A 210 g phone serves as a forward camera on the wearer's chest. This part holds its cradle to a chest strap and should go on and off by hand. Twenty a year, indoors.

Take x forward from the front of the strap and y up from its middle. The webbing is 1.5 mm thick and has a 4 mm felt pad behind it, 64 mm high; both can be gripped together.

The cradle has a tongue 6 mm thick, rounded at 6 mm round its pivot, for an M5 x 20 screw with a lock nut at least 6.2 mm high. It must tilt 30° downward. Its lower rear corner, rounded at 2 mm, is then the nearest point: untilted it lies 7 mm ahead of the pivot and 42 mm below it. The phone's middle is 19 mm ahead of the pivot.

A springy hook with a forked lug suits sintered PA12, built with the hook's profile flat so that its bending runs along the layers.

The hook is 36 mm wide and drops over strap and pad, with a gap of 5.5 mm for their joint thickness. The front wall is 4 mm. The rear leaf is only 2.5 mm, so it gives by hand, and a 0.8 mm lip at its foot snaps under the pad.

The pivot stands at x 19, y 14. Tilted by 30°, the cradle's rounded corner comes 14.3 mm behind the pivot, to x 4.7, so it clears the front wall by 0.7 mm.

The lug is 12 mm wide with a 6.2 mm slot for the tongue, which leaves two ears of 2.9 mm. The M5 x 20 screw then passes 12 mm of lug, reaches 8 mm and stands 1.8 mm out of a 6.2 mm nut. To lock surely it should stand out at least a pitch, 0.8 mm, which allows a nut of up to 7.2 mm. With a lug of 14 mm it would reach only 6 mm, just into the locking ring, and its end would stay at least 0.2 mm inside the nut. At rest the phone's moment at the strap is at most 2.1 N x 38 mm = 80 N mm.

CAD program (CadQuery, mm):

```python
"""Camera clip. Hooks over the upper front strap and its pad: x forward, y up, z across."""

import math
import cadquery as cq

CLEAR = {3: 3.4, 4: 4.5, 5: 5.5, 6: 6.6, 8: 9}
WEB_T = 1.5
STRAP_PAD = (124, 64, 4)
PIVOT = (19, 14)


top, grip = STRAP_PAD[1] / 2, STRAP_PAD[2] + WEB_T

hook = [(4, -top), (4, top + 3), (-grip - 2.5, top + 3), (-grip - 2.5, -top - 5), (-grip - 1, -top - 5), (0.8 - grip, -top - 1), (0.8 - grip, -top), (-grip, -top),
        (-grip, top), (0, top), (0, -top)]
clip = (
    cq.Workplane("XY")
    .workplane(offset=-18)
    .polyline(hook)
    .close()
    .extrude(36)
    .edges("|Z and >Y")
    .fillet(2)
    .edges("|Z and >X")
    .edges("<Y")
    .fillet(1)
)

# The lug's sides run tangent from radius 1 at the hook to radius 6 round the pivot
px, py = PIVOT
way = math.atan2(9, px - 3) - math.acos((1 - 6) / math.hypot(px - 3, 9))
dx, dy = math.cos(way), -math.sin(way)
lug = (
    cq.Workplane("XY")
    .workplane(offset=-6)
    .moveTo(3 + dx, py - 9 - dy)
    .lineTo(px + 6 * dx, py - 6 * dy)
    .threePointArc((px + 6, py), (px + 6 * dx, py + 6 * dy))
    .lineTo(3 + dx, py + 9 + dy)
    .close()
    .moveTo(px, py)
    .circle(CLEAR[5] / 2)
    .extrude(12)  # an M5 x 20 screw passes right through its lock nut
)
slot = cq.Workplane("XY").box(24, 2 * top, 6.2).translate((18, 0, 0))

result = clip.union(lug).cut(slot)
```
